A truck battery of twelve cells stands in a steel tray that is rolled in and out sideways. This job is the tray's bottom.

The four walls are 4 mm steel and leave 616 x 204 between them. Their lower edges lie level with the bottom's underside. The cells are 198 wide and 570 high, weigh 16.4 kg each and stand in one row along the tray, with a plastic packer 24 thick at each end of the row.

Below are five rollers, 30 in diameter and 160 long, set across the tray at 140 from one to the next. The underside runs directly on them, so it has to be smooth from end to end. A little acid may be spilt when cells are topped up. 150 trays a year.

The walls settle the outline, 616 x 204, so thickness and surface are what remain to choose.

The cells load the bottom with 12 x 16.4 x 9.81 = 1.93 kN, or 3.13 N per mm of length. Between two rollers that bends a 4 mm plate with 3.13 x 140² / 8 = 7.7 N m, which gives 14 MPa on 544 mm³. Plain S235 is plenty, and 4 mm lets the bottom share a sheet with the walls and gives equal thickness at the welds.

It is laser-cut as a plain rectangle. There are no feet, ribs or holes: the rollers get an unbroken track, and spilt acid stays in the tray until it is sucked out. A cloth doesn't reach it, as the cells leave only 3 mm along each side; with an end packer drawn, a hose does. Until then the acid stands unseen under the cells, and common paint doesn't last there. So the tray gets an acid-proof epoxy coating after welding, inside and out. The rollers wear it on the underside, which is looked over and touched up when the tray is out.

The model, in CadQuery:

```python
"""Tray bottom."""

import cadquery as cq

TRAY_L = 624
TRAY_W = 212
TRAY_T = 4

result = cq.Workplane("XY").box(
    TRAY_L - 2 * TRAY_T, TRAY_W - 2 * TRAY_T, TRAY_T, centered=(True, True, False)
)
```
